Laboratory staff, often in gloves, open the clear door of a bench instrument many times a day. This is what they pull.

- Mount upright on the front of a 6 mm acrylic door, which has two 4.5 mm holes, 120 mm apart. The sheet reaches 18 mm past the holes toward its free edge.
- M4 screws come through from behind and stand 8 mm out of the door's front.
- Hinge detents hold the door shut. Opening it takes 5.9 N at the handle.
- Four gloved fingers must fit behind it.
- The instrument's depth limit leaves 69 mm in front of the door.
- Wiped with soapy water.
- 1,500 a year, with no tooling money for it.

Four fingers and two screws 120 mm apart describe a bow. I bend it from flat aluminium bar, 9 × 14 mm with 4 mm rounded edges, and paint it black. A moulded grip would need its own tool.

The load hardly matters: 5.9 N in the middle of 120 mm gives 177 N mm, and on about 14 × 9² / 6 = 189 mm³ that is about 1 N/mm². The hand sets the section, with the 14 mm side against the fingers.

Between the legs 111 mm is free. The bar's centre stands 28 mm off the door, so 23.5 mm is left behind it for gloved fingers, and the whole bow comes out 32.5 mm.

The bends have a 16 mm radius at the bar's centre and are made while the metal is soft. They leave 12 mm of straight leg. The M4 threads, 9.5 mm deep with a drill depth of 11.6 mm, stay within it and take the screws' 8 mm.

The part in build123d (millimetres):

```python
"""Handle. Its x runs up the door, and its z points out from the door's front at z = 0."""

from build123d import *

HANDLE_SPAN = 120
HANDLE_RISE = 28
HANDLE_R = 16
HANDLE_BAR = (9, 14, 4)
HANDLE_TAP = (4, 0.7, 9.5)
CUT = Mode.SUBTRACT


def barrel(d, z0, z1, mode=Mode.ADD, at=((0, 0),)):
    with Locations(*[(x, y, (z0 + z1) / 2) for x, y in at]):
        Cylinder(d / 2, z1 - z0, mode=mode)


def tapped(place, d, pitch, depth):
    """A blind thread along the place's z, drilled three pitches deeper."""
    with Locations(place):
        barrel(d, 0, depth, CUT)
        barrel(d - pitch, 0, depth + 3 * pitch, CUT)


half = HANDLE_SPAN / 2
with BuildPart() as p:
    with BuildLine(Plane.XZ) as path:
        FilletPolyline((-half, 0), (-half, HANDLE_RISE), (half, HANDLE_RISE), (half, 0), radius=HANDLE_R)
    with BuildSketch(Plane((-half, 0, 0))):
        RectangleRounded(*HANDLE_BAR)
    sweep(path=path.line)
    for x in (-half, half):
        tapped(Pos(x, 0), *HANDLE_TAP)

result = p.part
```
